Beside the rear chuck of a tube cutting machine, a pinion at up to 300 rpm drives a large gear. With the carriage's cover off, hands and hoses can reach it. A guard has to close the pinion off, except toward the mesh.

Sizes are taken from the pinion's axis and from the housing wall behind it.

- Pinion: 114 mm over its teeth, from 5 to 30 mm off the wall. Its shaft ends at 35 mm.
- A bush of 116 mm round the shaft stands 4 mm out of the wall.
- Gear: axis 256.5 mm away, 205.5 mm in radius over its teeth, level with the pinion.
- Rack ends circle the gear's axis at a radius of 197 mm, between 32 and 62 mm off the wall.
- The chuck's faceplate turns with the gear, 205 mm in radius. Its back is 64 mm off the wall.
- The wall is 30 mm thick and reaches at least 140 mm to both sides of the pinion.
- The guard must come off without disturbing the pinion.
- 200 a year.

The tight spot is the open side: the lid should reach over the mesh, yet the rack ends sweep past at the lid's own height. It ends 53 mm from the pinion's axis, which is 203.5 mm from the gear's. That covers the rim of the gear's teeth by 2 mm and stays 6.5 mm outside the racks. It does not cover the whole mesh: the pinion's teeth reach 57 mm, so 4 mm of them run past the lid, where a finger can still get at them. The main switch must therefore be off and padlocked before the carriage's cover is removed.

The guard is a hood of 2 mm DC01 sheet, laser-cut, bent and powder-coated yellow as a warning.

- Three walls stand 62 mm from the axis, 5 mm clear of the teeth and 4 mm of the bush.
- The inside is 38 mm deep, 3 mm more than the shaft needs.
- The two side walls end about 7 mm short of the gear.
- Each side wall has a flange, 28 mm from the wall's inner face to its edge, with one M6 screw. The screws lie outside the hood, so it comes off over the pinion, once it is drawn back 5 mm from the gear: the faceplate overhangs the lid's end by 1.5 mm.
- The end wall has no flange and stops 1 mm above the housing, so only the two flanges bear.

The part in OpenSCAD (millimetres):

```openscad
// Chuck guard.

$fn = 96;
eps = 0.01;

SHEET = 2;
CLEARANCE = 6.6;  // for M6

// inside, from a pinion's axis to the walls and toward the mesh
half = 62;
reach = 53;
depth = 38;
GUARD_FLANGE = 28;

// bends: inside and outside radius
inside = SHEET;
outside = inside + SHEET;

function arc(centre, r, start, end, steps = $fn / 4) =
    [for (i = [0 : steps])
        let (a = start + (end - start) * i / steps)
        centre + r * [cos(a), sin(a)]];

function mirrored(points) =
    [for (i = [len(points) - 1 : -1 : 0]) [-points[i][0], points[i][1]]];

// The top, both walls and their flanges, in (y, z).
module hat_section() {
    top = [half - inside, depth - inside];
    foot = [half + outside, outside];
    side = concat(
        arc(top, inside, 90, 0),
        arc(foot, outside, 180, 270),
        [[half + GUARD_FLANGE, 0], [half + GUARD_FLANGE, SHEET]],
        arc(foot, inside, 270, 180),
        arc(top, outside, 0, 90)
    );
    polygon(concat(side, mirrored(side)));
}

// The end wall, bent over into the top, in (x, z).
module end_section() {
    top = [inside - half, depth - inside];
    polygon(concat(
        [[-half, 1]],
        arc(top, inside, 180, 90),
        [[0, depth], [0, depth + SHEET]],
        arc(top, outside, 90, 180),
        [[-half - SHEET, 1]]
    ));
}

module guard() {
    end = half - 1.5 * SHEET;
    difference() {
        union() {
            translate([-end, 0, 0])
                rotate([90, 0, 90])
                    linear_extrude(reach + end) hat_section();
            translate([0, end, 0])
                rotate([90, 0, 0])
                    linear_extrude(2 * end) end_section();
        }
        // Clearance holes
        for (y = [-1, 1] * (half + GUARD_FLANGE - 11))
            translate([(reach - half) / 2, y, -eps])
                cylinder(d = CLEARANCE, h = SHEET + 2 * eps);
    }
}

guard();
```
